Design the piece that takes the door handle's shaft into a switch's spring drive. It turns the crank behind it, but with 25 degrees of free play each way, centred by a light spring.

Distances run from the inside of the case's front wall:
- Wall: 2.7 mm thick at its 17.3 mm hole. The side walls are 16 mm from the axis.
- Crank: about 20 mm across at the front, with horns at the spring's ends that reach 13.3 mm from the axis. Front face 4.4 mm behind, bore 12.6 mm narrowing by 1 degree a side, and a 100 degree notch 7.4 mm deep, centred on the shaft's diagonal.
- Spring: opposite the notch, 5.6 mm across, 16 long, centred 9.1 mm off the axis and 4.3 mm behind. Its rear half lies in the crank.
- Two slides pass 7.5 mm behind, outside the crank.
- Shaft: 6 mm square bar, which may run on through the crank. Its depth is set from outside the case.

The hand gives up to 5 Nm, and a pull on the locked door comes along the shaft. With the door open, the front end must show the switch's position. We need 30,000 a year.

Key, spigot and spring window all face backward, so one zinc die casting forms them. The square is broached afterwards to 6.15 mm. Cast with 1.5 degrees of draft, its 14.2 mm length would open by 0.37 mm a side and the handle would feel loose.

A 50 degree key in the 100 degree notch gives the 25 degrees each way. It spans radii of 6.2 to 10 mm, so 5 Nm is 5 / 0.0081 = 620 N, or about 25 MPa on its flank.

The drum is 31 mm across and 4 mm thick. It sits behind the front wall, which takes any pull on the shaft. The spring's front half lies in a window in the drum. The spring's end corners reach 14.3 mm from the axis, so a 1 mm skirt starts at 14.4 and keeps it from slipping outward.

The nose stands out through the wall, and an M4 set screw in its side fixes the shaft's depth. Behind the square the hub is hollow, so a long shaft can pass. A groove in the end marks the position.

The model, in OpenSCAD:

```openscad
// Hub. Z runs forward along the shaft's axis; the inside of the case's front wall is at Z = 37.

$fn = 96;
eps = 0.01;

DRAFT_KEY = 1.5;
WALL = 2;
PLAY = 0.2;
CORNER = WALL / 2;
CASE_FRONT = 39;
NOSE_R = 8.5;
NOSE_END = 51;
SHAFT = 6;
SET_SCREW_Z = 46.5;
HUB_R = 10;
HUB_BORE_R = 6.3;
HUB_JOINT = 32.7;
DRUM_R = 15.6;
KEY_ANGLE = 50;
KEY_LENGTH = 7;
CENTRING_ANGLE = 225;
SQUARE = SHAFT + 0.15;
ARM_BACK = 17;
CENTRING_SPRING = [0.8, 5.6, 10, 22, 16];

HUB_SHOULDER = CASE_FRONT - WALL - PLAY;
DRUM_BACK = HUB_JOINT + PLAY / 2;

function polar(radius, angle) = radius * [cos(angle), sin(angle)];

// Extrudes a convex outline along Z, narrowing by the mould's draft; it starts eps early, to overlap.
module drafted(amount, angle) {
    hull() {
        translate([0, 0, amount > 0 ? -eps : 0])
            linear_extrude(eps) children();
        translate([0, 0, amount > 0 ? amount - eps : amount])
            linear_extrude(eps) offset(delta = -abs(amount) * tan(angle)) children();
    }
}

module sector(radius, middle, angle) {
    intersection() {
        circle(radius);
        polygon([[0, 0], for (n = [-1:1]) polar(2 * radius, middle + n * angle / 2)]);
    }
}

// Half of the centring spring's window lies in the crank, and half in the hub.
module spring_window() {
    intersection() {
        rotate(CENTRING_ANGLE)
            translate([3, -CENTRING_SPRING[4] / 2])
                square([DRUM_R - 3, CENTRING_SPRING[4]]);
        circle(DRUM_R - 1.2);
    }
}

module hub_profile() {
    skirt = DRUM_BACK - CENTRING_SPRING[1] / 2;
    lean = atan(0.1 / (HUB_SHOULDER - DRUM_BACK));
    corner_centre = [DRUM_R - 0.1 - CORNER * tan((90 - lean) / 2), HUB_SHOULDER - CORNER];
    steps = 24;
    polygon([
        [0, DRUM_BACK],
        [DRUM_R - 1.2, DRUM_BACK],
        [DRUM_R - 1.1, skirt],
        [DRUM_R - 0.1, skirt],
        [DRUM_R, DRUM_BACK],
        for (i = [0:steps]) corner_centre + polar(CORNER, lean + (90 - lean) * i / steps),
        [NOSE_R, HUB_SHOULDER],
        [NOSE_R - 0.2, NOSE_END - 0.8],
        [NOSE_R - 1, NOSE_END],
        [0, NOSE_END]
    ]);
}

module hub_casting() {
    difference() {
        union() {
            // Spring window, key, and the spigot that runs in the crank
            difference() {
                rotate_extrude() hub_profile();
                translate([0, 0, DRUM_BACK - eps])
                    linear_extrude(CENTRING_SPRING[1] / 2 + eps)
                        difference() {
                            spring_window();
                            circle(HUB_BORE_R - 0.1);
                        }
            }
            translate([0, 0, DRUM_BACK]) {
                drafted(-KEY_LENGTH, DRAFT_KEY)
                    sector(HUB_R, CENTRING_ANGLE - 180, KEY_ANGLE);
                drafted(ARM_BACK - DRUM_BACK, 1)
                    circle(HUB_BORE_R - 0.1);
            }
        }
        translate([0, 0, ARM_BACK])
            drafted(HUB_SHOULDER - ARM_BACK, 1.3)
                circle(4.8);
        // position mark
        translate([0, 5.3, NOSE_END])
            drafted(-1.5, 3)
                hull()
                    for (side = [-1, 1])
                        translate([side * (6 - 1.3) / 2, 0]) circle(d = 1.3);
    }
}

difference() {
    hub_casting();
    translate([-SQUARE / 2, -SQUARE / 2, HUB_SHOULDER - eps])
        cube([SQUARE, SQUARE, NOSE_END - HUB_SHOULDER + 2 * eps]);
    translate([0, 0, SET_SCREW_Z])
        rotate([90, 0, 0])
            cylinder(r = 2, h = NOSE_R);
}
```
